A belt drive on the right side of a welding robot's forearm needs a removable cover against spatter, dust and fingers. With x along the arm, y up and the wrist pivot at (640, 0), the flat side face has corners at (271, 0), (345, 12), (410, 12), (630, -42), (636, 50), (410, 104) and (271, 104), joined to a 56 mm radius round the pivot, and M4 threads at (276, 22), (325, 99), (462, 86.5), (534, 69), (604, 52.5), (691, 0), (588, -26.5), (510, -7.5), (420, 14) and (345, 16.5). The highest moving part is a screw head 15 mm above the face, the cover may stand out 35 mm at most, it carries no load but knocks against clamps, every gram hangs on a long arm, and 3,000 are made a year.

Spatter and knocks call for metal, and weight calls for a thin shell. At 3,000 a year a die pays for itself: A380 fills a 2.5 mm wall over the 425 mm length, and only the rim is skimmed and the holes drilled.

The cover is 19 mm high. Less the wall, that leaves 16.5 mm inside, 1.5 mm over the highest screw head. It follows the side face's outline, so no ledge catches on a clamp.

The sides have 4° of draft to leave the die. The outer edge is rounded by 7 mm and the inner by 4.5, which keeps the wall even round the corner. Each screw sits in a scallop with its seat 4 mm above the rim. That keeps the heads inside the outline and lets short M4 screws serve.

The part in CadQuery (millimetres):

```python
"""Right cover."""

import math
import cadquery as cq

FOREARM = 640  # x of the wrist pivot

CLEARANCE = {3: 3.4, 4: 4.5, 5: 5.5, 6: 6.6, 8: 9, 10: 11, 16: 18}
COVER_WALL = 2.5
COVER_SEAT = 4
PRONG_D = 112
SIDE_COVER_HEIGHT = 19
SIDE = [(271, 0, 12), (345, 12, 100), (410, 12, 150), (630, -42, 0), (636, 50, 0), (410, 104, 150), (271, 104, 22)]
SIDE_SCREWS = [(276, 22), (325, 99), (462, 86.5), (534, 69), (604, 52.5), (691, 0), (588, -26.5), (510, -7.5), (420, 14), (345, 16.5)]


def side_outline(grow=0):
    corners = [(x, y) for x, y, _ in SIDE]
    sketch = cq.Sketch().polygon([*corners, corners[0]])
    for x, y, radius in SIDE:
        if radius:
            sketch.reset().vertices(cq.selectors.NearestToPointSelector((x, y, 0))).fillet(radius)
    sketch.reset().push([(FOREARM, 0)]).circle(PRONG_D / 2).reset().clean()
    sketch.vertices(cq.selectors.BoxSelector((590, -200, -1), (635, 200, 1))).fillet(30)
    wire = sketch.reset().faces().val().outerWire()
    return wire.offset2D(grow)[0] if grow else wire


def drafted(wire, height, edge, draft):
    """The outline drawn up with draft, cut off level at the height, and rounded at its far edges."""
    above = cq.Workplane("XY", origin=(500, 0, height)).box(600, 400, 10, centered=(True, True, False))
    return (
        cq.Workplane("XY")
        .add(wire)
        .toPending()
        .extrude(height + 1, taper=draft)
        .cut(above)
        .faces(">Z")
        .edges()
        .fillet(edge)
    )


def scallops(points, diameter, start):
    """The recesses for a cover's screws, or the bosses behind them."""
    height = 60 - start
    cone = cq.Solid.makeCone(diameter / 2, diameter / 2 + height * math.tan(math.radians(3)), height)
    return cq.Workplane("XY", origin=(0, 0, start)).pushPoints(points).eachpoint(lambda place: cone.moved(place), True)


side_cover_form = drafted(side_outline(), SIDE_COVER_HEIGHT, edge=7, draft=4).cut(
    scallops(SIDE_SCREWS, 10.5, COVER_SEAT)
)

side_cover_room = drafted(side_outline(-COVER_WALL), SIDE_COVER_HEIGHT - COVER_WALL, edge=4.5, draft=4).cut(
    scallops(SIDE_SCREWS, 14.5, -1)
)

screw_holes = cq.Workplane("XY").pushPoints(SIDE_SCREWS).circle(CLEARANCE[4] / 2).extrude(2 * COVER_SEAT)

result = side_cover_form.cut(side_cover_room).cut(screw_holes)
```
